In the side of a welding positioner's upright there is a round opening, through which the table's bearing is fitted and inspected. It has to be shut against spatter and fingers.
- Datum: the opening's centre on the wall's flat outer face.
- Opening: 156 mm across.
- Threads in the wall: four M5 on a 170 mm circle, at 45° to the vertical. The wall is 6 mm thick.
- The upright's top is round about the same centre, with a radius of 98 mm; nothing may stick out past it.
- Nothing inside touches the cover, and it carries no load.
- It comes off for service, so people handle it.
- 100 a year.

A flat disc does this. It is laser-cut from 2 mm DC01 sheet, stiff enough over a 156 mm opening for something that only gets leaned on.

The diameter lies between two limits. It has to reach past the screws on their 170 mm circle, and it has to stay inside the upright's 196 mm round top. At 184 mm it leaves a little over 4 mm of metal outside each 5.5 mm hole, laps the opening by 14 mm all round, and stays 6 mm inside the upright's edge. Hands take it off and put it back, so it is tumbled to dull the cut edge before the powder coat.

The model, in OpenSCAD:

```openscad
// Idler cover.

$fn = 96;

CLEAR_M5 = 5.5;  // ISO 273, medium
COVER_T = 2;
IDLER_COVER_D = 184;
IDLER_COVER_PCD = 170;
eps = 0.5;

module ring(pcd, count, first = 0) {
    for (k = [0 : count - 1])
        rotate([0, 0, first + 360 * k / count])
            translate([pcd / 2, 0, 0])
                children();
}

difference() {
    cylinder(h = COVER_T, d = IDLER_COVER_D, $fn = 360);

    ring(IDLER_COVER_PCD, 4, 45)
        translate([0, 0, -eps])
            cylinder(h = COVER_T + 2 * eps, d = CLEAR_M5);
}
```
